The power box behind a sputter gun is a steel sleeve, 50.8 mm outside and 47.8 mm inside, and this part closes its front end and holds it on the 19.05 mm shaft, in air. All its screws lie in one plane across the shaft: there the shaft has two 3 mm conical dimples 90° apart, and the sleeve, whose front edge is 4 mm ahead of the plane, has 3.4 mm key holes over the dimples and two more, opposite each other and each 45° from the nearer dimple, for M3 × 8 screws; a shaft collar must be stopped 10 mm ahead of the plane, and a 3 mm drain hole in the sleeve, centred 5.5 mm behind it, must stay open. Users take the box off with a key and slide it along the shaft, 5 A of return current passes from shaft to sleeve, and a hand may push with 100 N on the sleeve's rear end, 72 mm behind the plane; the yearly need is 200.

Current and a hand's push both go through the fit on the shaft. The cap is turned from 6061 and left without anodising, so that it conducts.

Its 19.1 mm bore slides on the shaft and is 14 mm long. A push on the sleeve's end gives 100 N × 75 mm = 7.5 N m about the bore's middle. The bore's two halves, whose middles lie 6.6 mm apart, take 7,500 / 6.6 = 1,140 N each, or 1,140 / (19.05 × 6.6) = 9 MPa.

A 6 mm flange, as wide as the sleeve, sets the sleeve's place and gives the collar its stop. Behind it a 47.5 mm spigot centres the sleeve. It is 8 mm long, which ends it at the edge of the drain hole.

Two M4 holes run through to the bore, 90° apart, so cone-point set screws press the shaft against the far side of the bore and carry current into it. A 12 mm screw sits below the spigot's surface, clear of the sleeve. The two M3 holes are 7.5 mm deep for screws that reach about 6.4 mm.

CAD program (build123d, mm):

```python
"""Front cap. Its front face is at z = 0, 10 mm ahead of the screws' plane, and z points to the rear."""

from build123d import *

EDGE = 0.4
SHAFT_FIT = 19.1
BOX_D = 50.8
FRONT_CAP_T = 6
BOX_SCREW_ANGLES = (100, 280)
BOX_SCREW_IN = 4
BOX_SPIGOT = 47.5
BOX_SPIGOT_L = 8
BOX_TAP = 7.5
SET_SCREW_ANGLES = (-35, 55)
SET_SCREW_Z = FRONT_CAP_T + BOX_SCREW_IN
UP = (Align.CENTER, Align.CENTER, Align.MIN)


def disc(d, z0, z1, mode=Mode.ADD):
    with Locations((0, 0, min(z0, z1))):
        Cylinder(d / 2, abs(z1 - z0), align=UP, mode=mode)


def bore(d, z0, z1):
    disc(d, z0, z1, Mode.SUBTRACT)


def bevel(part, size, *rims):
    """Chamfers the circular edges given as (diameter, z)."""
    circles = part.edges().filter_by(GeomType.CIRCLE)
    chamfer([e for e in circles for d, z in rims if abs(e.radius - d / 2) + (e.arc_center - Vector(0, 0, z)).length < 1e-4], size)


def radial(angle, z, r=0):
    """A place whose z points away from the axis, and whose x points to the front."""
    return Rot(0, 0, angle) * Pos(r, 0, z) * Rot(0, 90, 0)


top = FRONT_CAP_T + BOX_SPIGOT_L
with BuildPart() as p:
    disc(BOX_D, 0, FRONT_CAP_T)
    disc(BOX_SPIGOT, FRONT_CAP_T, top)
    bore(SHAFT_FIT, 0, top)
    bevel(p, EDGE, (BOX_D, 0), (BOX_SPIGOT, top), (SHAFT_FIT, 0), (SHAFT_FIT, top))
    with Locations([radial(a, FRONT_CAP_T + BOX_SCREW_IN) for a in BOX_SCREW_ANGLES]):
        bore(3, BOX_SPIGOT / 2 - BOX_TAP, BOX_D)
    with Locations([radial(a, SET_SCREW_Z) for a in SET_SCREW_ANGLES]):
        bore(4, 0, BOX_D)

result = p.part
```
